In a moving simulator cabin, three monitors hang on an aluminium cross-bar, and a pair of uprights carries it; eight uprights are needed a year. All heights are from the cabin floor. Each upright is joined to the front edge of a 3 mm aluminium console leg, which is 500 mm high, and to the front face of the cross-bar, from 959 to 1,099 mm. Edge and face lie in one plane. Monitors and bar weigh about 14 kg, centred at 1,030 mm. The picture should not tremble, so the pair's own sway should stay above 10 Hz. A trainee climbing out may also pull on one upright with 300 N, at 1,100 mm.

Stiffness decides here, not strength. Above the console about 530 mm stand free. A 40 × 40 × 3 mm tube of 6063 has a second moment of 95,000 mm⁴, so two of them give about 270 N/mm at the monitors. With 14 kg that is 22 Hz if the console holds firm. Its thin legs will give a little, and the margin down to 10 Hz is there for that.

The 300 N pull acts 0.6 m above the console: 180 N m, or 38 MPa, which the tube also bears beside a weld.

As the leg's edge and the bar's face share a plane, the post can be a plain straight length, sawn square, with no notch or bend. It is 1,090 mm long. It starts 10 mm above the floor, so the console stands on its own feet, and ends 1 mm above the bar. It can therefore be welded to the leg's whole remaining edge and over the full height of the bar.

A saw leaves sharp edges, and a trainee who pulls at 1,100 mm has a hand right on the upper end. Both ends are therefore chamfered by 0.3 mm, inside and out, before welding and coating.

The model, in build123d:

```python
"""Screen post."""

import math
from functools import cache
from build123d import *

EDGE_BREAK = 0.3  # chamfer on sawn ends, cut before welding and coating
TUBE_WALL = 3
POST = 40
POST_L = 1090


def outline(corners, plane=Plane.XY):
    """A sketch through corners (x, y) or (x, y, radius)."""
    with BuildSketch(plane) as sketch:
        Polygon(*[c[:2] for c in corners], align=None)
        for x, y, radius in (c for c in corners if len(c) == 3):
            fillet(sketch.vertices().sort_by_distance((x, y, 0))[0], radius)
    return sketch.sketch


def box_tube(length, width, height, wall, mitres=(0, 0)):
    """Hollow section along x about the origin; mitres lean each end cut by its y, and have their outer edges broken."""
    with BuildSketch(Plane.YZ) as section:
        RectangleRounded(width, height, wall + 2)
        RectangleRounded(width - 2 * wall, height - 2 * wall, 2, mode=Mode.SUBTRACT)
    extrude(section.sketch, length / 2 + (width if any(mitres) else 0), both=True)
    if any(mitres):
        side = width / 2
        start, end = (side * math.tan(math.radians(m)) for m in mitres)
        with BuildPart() as kept:
            extrude(outline([(-length / 2 - start, -side), (length / 2 - end, -side), (length / 2 + end, side), (-length / 2 + start, side)]), height / 2, both=True)
            first, *_, last = kept.faces().sort_by(Axis.X)
            chamfer(first.edges() + last.edges(), EDGE_BREAK)
        add(kept.part, mode=Mode.INTERSECT)


@cache
def make_screen_post():
    with BuildPart() as post:
        box_tube(POST_L, POST, POST, TUBE_WALL)
        first, *_, last = post.faces().sort_by(Axis.X)
        chamfer(first.edges() + last.edges(), EDGE_BREAK)  # inside and out: a hand may pull on the upper end
    return post.part


result = make_screen_post()
```
